We need the plate that lies on a CT table under the patient and ties together two rails, on which a bridge slides. Take the plate's centre as datum, x across the table. The rails are 350 mm long, stand on feet 20 mm wide and are centred at x = ±223.5. Each has four M3 threads open at its underside, at y = ±52.5 and ±157.5. Table claws pass the plate's sides with their inner faces at x = ±256, and clamp rails and plate to the table at the rail ends. The bridge's feet are 38 mm wide and 176 mm long, centred on the rails, and travel ±67 mm; staff must be able to read and repeat their place. Nothing may stand out below. The plate is wiped with disinfectant. The scan is taken at the needle, about 400 mm beyond one end of the plate. 20 a year.

The plate has to be flat below, stiff enough to keep two rails in line and easy to wipe. I cut it from 3 mm stainless 430 sheet by laser, 500 x 350 mm. Steel would spoil the image if it lay in the scan, but the plate ends about 400 mm short of it. At 500 x 350 mm it supports the full rails and leaves 6 mm to each claw. The corners are rounded to 10 mm. The laser leaves the edges sharp for the hands that wipe them and for the patient, so they are broken by 0.5 mm all round, above and below. Only the last 0.5 mm at each end of a rail then hangs free.

Eight 3.4 mm holes match the rail threads. They are countersunk to 6.8 mm from below, 1.7 mm deep, so the heads sink in and 1.3 mm of straight hole remains.

For reading the place, 17 lines are engraved beside each rail at a pitch of 15 mm. They run from x = 190 to 202, just clear of the foot's edge at 204.5. The row is 240 mm long, so at least one end of the foot always stands beside it. Bare lines are all alike, and staff would have to count them. So they are numbered 1 to 17 from the same end on both sides, in figures 5 mm high at the lines' inner ends, where the foot never covers them. The figures are engraved as deep as the lines, in straight strokes 0.5 mm wide. The plate weighs 50 x 35 x 0.3 cm x 7.7 g/cm³ = 4.0 kg.

The model, in FreeCAD:

```python
"""Base plate. Its centre lies at x = 0, y = 15, and its underside at z = 0."""

import FreeCAD as App
import Part
from FreeCAD import Vector

BASE_W, BASE_Y, BASE_T, BASE_R = 500, (-160, 190), 3, 10
BASE_SCREW_PITCH = 105
BASE_EDGE = 0.5  # the edges are broken all round, above and below
BASE_MID = sum(BASE_Y) / 2
MARK_X, MARK_L, MARK_W, MARK_DEPTH, MARK_PITCH, MARK_COUNT = 196, 12, 0.2, 0.3, 15, 17  # position marks beside the rails
FIGURE_X, FIGURE_H, FIGURE_W, FIGURE_PITCH = 184, 5, 0.5, 4  # the marks' numbers: middle, height, width of a stroke, digit to digit
STROKES = [(0, 1), (0.5, 0.5), (0.5, -0.5), (0, -1), (-0.5, -0.5), (-0.5, 0.5), (0, 0)]  # of a digit, from its middle; those to the side stand upright
DIGITS = ["012345", "12", "01346", "01236", "1256", "02356", "023456", "012", "0123456", "012356"]  # the strokes that make 0 to 9
BRIDGE_W = 474
BRIDGE_BAND = 24
DECK_T = 3
LEG_X = (BRIDGE_W - BRIDGE_BAND - DECK_T) / 2
CLEAR = {1.6: 1.8, 2: 2.4, 2.5: 2.9, 3: 3.4, 4: 4.5, 5: 5.5, 6: 6.6, 8: 9}
SINK_D = {2: 4.5, 3: 6.8}
DOWN = Vector(0, 0, -1)


def level(points, z):
    return [Vector(x, y, z) for x, y in points]


def countersunk(spots, out, depth, d=2):
    """For ISO 10642."""
    r, sink_r = CLEAR[d] / 2, SINK_D[d] / 2
    tools = []
    for at in spots:
        tools.append(Part.makeCylinder(r, depth, at, -out))
        tools.append(Part.makeCone(sink_r, r, sink_r - r, at, -out))
    return tools


def groove(x, y, length, width):
    """Cutter for a mark or stroke in the top face, its middle at (x, y)."""
    corner = Vector(x - length / 2, y - width / 2, BASE_T - MARK_DEPTH)
    return Part.makeBox(length, width, 2 * MARK_DEPTH, corner)


def number_strokes(number, x, y):
    """Middles of the strokes that write a number about (x, y), and whether each stands upright."""
    digits, half, spots = str(number), (FIGURE_H - FIGURE_W) / 2, []
    for k, digit in enumerate(digits):
        middle = x + (k - (len(digits) - 1) / 2) * FIGURE_PITCH
        spots += [(middle + u * half, y + v * half, u != 0) for u, v in [STROKES[int(n)] for n in DIGITS[int(digit)]]]
    return spots


BASE_RAIL_SCREWS = [(0, k * BASE_SCREW_PITCH) for k in (-1.5, -0.5, 0.5, 1.5)]
BASE_SCREWS = [(s * LEG_X, BASE_MID + y) for s in (-1, 1) for _, y in BASE_RAIL_SCREWS]
MARKS = [(s * MARK_X, BASE_MID + (k - (MARK_COUNT - 1) / 2) * MARK_PITCH) for s in (-1, 1) for k in range(MARK_COUNT)]
FIGURES = [spot for k, (x, y) in enumerate(MARKS) for spot in number_strokes(k % MARK_COUNT + 1, x * FIGURE_X / MARK_X, y)]


def make_base_plate():
    plate = Part.makeBox(BASE_W, BASE_Y[1] - BASE_Y[0], BASE_T, Vector(-BASE_W / 2, BASE_Y[0], 0))
    corners = [e for e in plate.Edges if abs(e.CenterOfMass.z - BASE_T / 2) < 0.01]
    plate = plate.makeFillet(BASE_R, corners)
    rims = [e for e in plate.Edges if abs(e.CenterOfMass.z - BASE_T / 2) > 0.01]
    plate = plate.makeChamfer(BASE_EDGE, rims)

    plate = plate.cut(countersunk(level(BASE_SCREWS, 0), DOWN, BASE_T, 3))

    grooves = [groove(x, y, MARK_L, MARK_W) for x, y in MARKS]
    length = (FIGURE_H + FIGURE_W) / 2
    for x, y, upright in FIGURES:
        size = (FIGURE_W, length) if upright else (length, FIGURE_W)
        grooves.append(groove(x, y, *size))
    return plate.cut(grooves).removeSplitter()


result = make_base_plate()
Part.show(result)
```
